Side guard for a toy quadcopter, one on each side.
- Datum: floor, middle of the craft, nose to +y, this guard on +x; mm.
- It protects two rotors of 58 radius on axes (63, ±61.5). Near the tips the blades lie between z = 61 and 64, nearer the hubs down to 58.
- It mounts on two pods. Each offers a flat rim at z = 34, of radius 13 about the rotor axis, with a motor cover of radius 11.9 standing on it. At (73.0, ±71.3) there is a round socket, 3.55 across and 0.8 deep, with a 1.7 tapping screw from below that reaches z = 37.8.
- The craft weighs 92 g and drifts sideways into walls at 1 m/s. The wall mustn't push the guard into the blades.
- The box allows 170 from the middle sideways and 135 fore and aft.
- 100,000 a year, from one mould.

The hit brings 0.092 x 1² / 2 = 46 mJ, and a springy guard with room to move can absorb it. So the material is PP, moulded, and along the side the bow's inner face stays 13.7 mm from the blade tips. I estimate 8 N to close that gap, or 8 x 13.7 / 2 = 55 mJ. The margin is thin and must be tested.

One bow, 1.9 mm thick and 3.4 mm high, spans both rotors. Four struts, 1.55 mm wide, aim at the rotor axes and pass under the blades. They are 5.8 mm deep at the pod and taper outward. The outer ones stay low until they are past the tips, then rise to the bow.

At each pod a curved saddle, 2.5 x 6 mm, lies on the rim and joins both struts to a boss with a peg and a screw hole. Front and rear halves mirror each other, so the same piece turned round fits the other side.

The part in CadQuery (millimetres):

```python
"""Guard."""

import math
import cadquery as cq

AXIS_X, AXIS_Y = 63, 61.5
REACH = math.hypot(AXIS_X, AXIS_Y)
SEAM = 34
WALL = 1.0
DRAFT, PLAY, LEAD_IN = 0.75, 0.15, 0.3
SCREW_D = 1.7
PILOT_D = 1.35
POD_R = 13
SKIRT_Z = 31.5
EAR_AT = 14
PEG_D = 3.4
PEG_L = 0.8
COVER_INSET = 1.1
BOW_X, BOW_R, BOW_ANGLE, BOW_CORNER_R, BOW_Z = 150.3, 209, 33.3, 4.6, 60
BOW_W, BOW_H, STRUT_W, GUARD_LEAN = 1.9, 3.4, 1.55, 0.15
INNER_STRUT_Y, GUSSET = 31.2, 2.2
SADDLE_W, SADDLE_H, SADDLE_LAP, GUARD_BOSS_R = 2.5, 6, 5, 2.7  # the lap past each strut, in degrees
SADDLE_Z, STRUT_TIP_H = SEAM + SADDLE_H / 2, 2.4
STRUT_ROOT = [(13.3, SADDLE_Z, 5.8), (17.6, SADDLE_Z, 5.8)]
STRUT_KNEE = [(55, 46.5, 4.2), (62, 49.5, 4.4)]


def slope(degrees):
    return math.tan(math.radians(degrees))


def polar(radius, degrees, centre=(0, 0)):
    return (centre[0] + radius * math.cos(math.radians(degrees)), centre[1] + radius * math.sin(math.radians(degrees)))


def both_sides(half):
    """An anticlockwise outline from its right half."""
    return [*half, *((-x, y) for x, y in reversed(half) if x)]


def turned(profile, angle=360):
    """A solid of revolution about z, from corners (radius, z)."""
    return cq.Workplane("XZ").polyline(profile).close().revolve(angle, (0, 0, 0), (0, 1, 0))


def post(d, root, tip):
    """A boss or core pin that is d across at its tip, with draft toward its root."""
    return turned([(0, root), (d / 2 + abs(tip - root) * slope(DRAFT), root), (d / 2, tip), (0, tip)])


def pilot(mouth, end):
    """The cored hole for a self-tapping screw, with a lead-in."""
    way, taper = math.copysign(LEAD_IN, end - mouth), abs(end - mouth) * slope(DRAFT) / 2
    return turned([(0, mouth), (SCREW_D / 2 + 0.05, mouth), (PILOT_D / 2 + taper, mouth + way), (PILOT_D / 2 - taper, end), (0, end)])


def guard_points():
    """Where the outer and the inner strut of the front half meet the bow, and the middle of the bow's corner."""
    centre = (BOW_X - BOW_R, 0)
    corner = cq.Vector(*polar(BOW_R - BOW_CORNER_R, BOW_ANGLE, centre))
    sight = corner - cq.Vector(AXIS_X, AXIS_Y)
    turn = math.degrees(math.atan2(sight.y, sight.x) + math.asin(BOW_CORNER_R / sight.Length)) + 90
    outer = cq.Vector(*polar(BOW_CORNER_R, turn, (corner.x, corner.y)), BOW_Z)
    inner = cq.Vector(*polar(BOW_R, math.degrees(math.asin(INNER_STRUT_Y / BOW_R)), centre), BOW_Z)
    return outer, inner, corner, turn


def guard_section(width, height, origin, way):
    """An upright bar section that is widest at its parting line."""
    half = [(width / 2 - GUARD_LEAN, -height / 2), (width / 2, 0), (width / 2 - GUARD_LEAN, height / 2)]
    plane = cq.Plane(origin, cq.Vector(-way.y, way.x, 0), cq.Vector(way.x, way.y, 0))
    return cq.Workplane(plane).polyline(both_sides(half)).close()


def bar(sections):
    """A straight-sided loft through bar sections."""
    return cq.Workplane(obj=cq.Solid.makeLoft([section.val() for section in sections], True))


def strut_rows(end, rows, depth):
    """The middle and the depth of each section of a strut that aims at the rotor axis, and its heading."""
    axis = cq.Vector(AXIS_X, AXIS_Y)
    way = (cq.Vector(end.x, end.y) - axis).normalized()
    return [*((axis + way * radius + cq.Vector(0, 0, z), height) for radius, z, height in rows), (end, depth)], way


def guard_struts():
    outer, inner, *_ = guard_points()
    return strut_rows(inner, STRUT_ROOT, STRUT_TIP_H), strut_rows(outer, STRUT_ROOT + STRUT_KNEE, BOW_H - 0.2)


_, inner, corner, turn = guard_points()
cover_r, top = POD_R - COVER_INSET + PLAY, SEAM + SADDLE_H
ear, peg_end = polar(REACH + EAR_AT, math.degrees(math.atan2(AXIS_Y, AXIS_X))), SEAM - PEG_L + 0.05
struts = guard_struts()
angles = [math.degrees(math.atan2(way.y, way.x)) for _, way in struts]

# the front half: bow, corner and two struts that deepen toward the pod
guard = guard_section(BOW_W, BOW_H, cq.Vector(BOW_X, 0, BOW_Z), cq.Vector(0, 1)).revolve(BOW_ANGLE, (BOW_R, 0, 0), (BOW_R, 1, 0))
start = cq.Vector(*polar(BOW_CORNER_R, BOW_ANGLE, (corner.x, corner.y)), BOW_Z)
guard = guard.union(
    guard_section(BOW_W, BOW_H, start, cq.Vector(*polar(1, BOW_ANGLE + 90)))
    .revolve(turn - BOW_ANGLE, (BOW_CORNER_R, 0, 0), (BOW_CORNER_R, 1, 0))
)
for rows, way in struts:
    guard = guard.union(bar([guard_section(STRUT_W, height, middle, way) for middle, height in rows]))
way = (struts[0][0][-2][0] - inner).normalized()
guard = guard.union(bar([
    guard_section(STRUT_W + GUSSET, STRUT_TIP_H - 0.4, inner, way),
    guard_section(STRUT_W - 0.4, STRUT_TIP_H - 0.4, inner + way * (1.6 * GUSSET), way),
]))

# the saddle lies on the pod's rim and carries the inner strut's twist to the boss, which has a peg and takes a screw from below
flank = cover_r + SADDLE_W
saddle = turned(
    [(0, SEAM), (flank - GUARD_LEAN, SEAM), (flank, SADDLE_Z), (flank - GUARD_LEAN, top), (0, top)],
    angles[1] - angles[0] + 2 * SADDLE_LAP,
)
guard = guard.union(saddle.rotate((0, 0, 0), (0, 0, 1), angles[0] - SADDLE_LAP).translate((AXIS_X, AXIS_Y, 0)))
boss = turned([(0, peg_end), (PEG_D / 2 - 0.2, peg_end), (PEG_D / 2, peg_end + 0.2), (PEG_D / 2, SEAM), (GUARD_BOSS_R - GUARD_LEAN, SEAM),
               (GUARD_BOSS_R, SADDLE_Z), (GUARD_BOSS_R - GUARD_LEAN, top - 0.7), (GUARD_BOSS_R - 0.8, top), (0, top)])
guard = guard.union(boss.translate((*ear, 0))).cut(pilot(peg_end, top - WALL).translate((*ear, 0)))
for z in (SKIRT_Z, top):
    guard = guard.cut(post(2 * cover_r, z, SADDLE_Z).translate((AXIS_X, AXIS_Y, 0)))

result = guard.mirror("XZ", union=True)
```
